The outer end of each wheel axle on our tracked tug needs a support that can shift 2 mm either way to tension the belt. Datum is the axle; x points away from the tug's middle.

A plain bush, 23 outside with a flange of 30 on the inboard face, is pressed in at the datum. The frame offers a flat channel 45.4 wide with ribs 3 high; it ends at x = -62, so the axle overhangs. One M8 bolt with a 16 mm washer clamps at x = -80. At x = -140 a 6 mm hexagon key must pass to another bolt. A cam pushes at x = -182 with 1 kN, on a flat about 5 wide. A cover outside leaves a radius of 36 round the axle.

The wheel brings 0.74 kN upwards and, when the tug turns, 0.33 kN outwards along the axle. Wet, gritty. Make it for 4,000 a year.

The outward push decides this part, because it bends the plate across its thin side about the single bolt: 330 × 0.080 = 26 N m. At the bolt's slot 36.6 mm of width remain, and 4.76 mm of thickness gives 138 mm³, so 191 MPa. S235 would leave little for the other loads; S355 leaves 164 MPa. The weight bends it on edge, at 740 × 0.062 = 46 N m and only 29 MPa.

It is 45 wide, a sliding fit between the channel's ribs, which hold it level. Two slots 8.4 wide, with 4 mm between end centres, give the travel for the bolt and for the key. The inner end narrows to a nose 8 wide for the cam. The corners by the axle are cut off, which keeps the plate inside the cover at full travel.

The outline is laser-cut. The bush's seat is cut small, then drilled and reamed to 23, since a press fit needs a truer bore than the laser leaves.

The model, in CadQuery:

```python
"""Axle plate."""

import cadquery as cq

PLATE = 4.76  # most steel plate
AXLE_Y = 200
BOLT_PITCH = 60
BOLT_YS = [k * BOLT_PITCH for k in range(-2, 3)]
TIE_Y = BOLT_YS[-1]
TENSION = 2
CAM_R = 18
CAM_NOSE = 4
BUSH_D = 23
AXLE_PLATE_W = 45

MOTOR_PLATE_BOLT = [(TIE_Y - BOLT_PITCH - AXLE_Y, 0)]


def cam_end(half):
    """A plate's inner end, which narrows to bear on one step of the cam."""
    nose, shoulder = CAM_R - AXLE_Y, CAM_R - AXLE_Y + half - CAM_NOSE
    return [(shoulder, half), (nose, CAM_NOSE), (nose, -CAM_NOSE), (shoulder, -half)]


AXLE_PLATE_OUTLINE = [(20, -AXLE_PLATE_W / 2), (31, -12), (31, 12), (20, AXLE_PLATE_W / 2), *cam_end(AXLE_PLATE_W / 2)]

holes = (
    cq.Workplane("XY")
    .circle(BUSH_D / 2)
    .pushPoints([(TIE_Y - AXLE_Y, 0), *MOTOR_PLATE_BOLT])  # for its own bolt, and for the key to the motor plate's
    .slot2D(2 * TENSION + 8.4, 8.4)
    .extrude(PLATE)
)

plate = (
    cq.Workplane("XY")
    .polyline(AXLE_PLATE_OUTLINE)
    .close()
    .extrude(PLATE)
    .edges("|Z")
    .filter(lambda e: CAM_R - AXLE_Y + 1 < e.Center().x < 0)  # the shoulders
    .fillet(4)
    .cut(holes)
)

result = plate
```
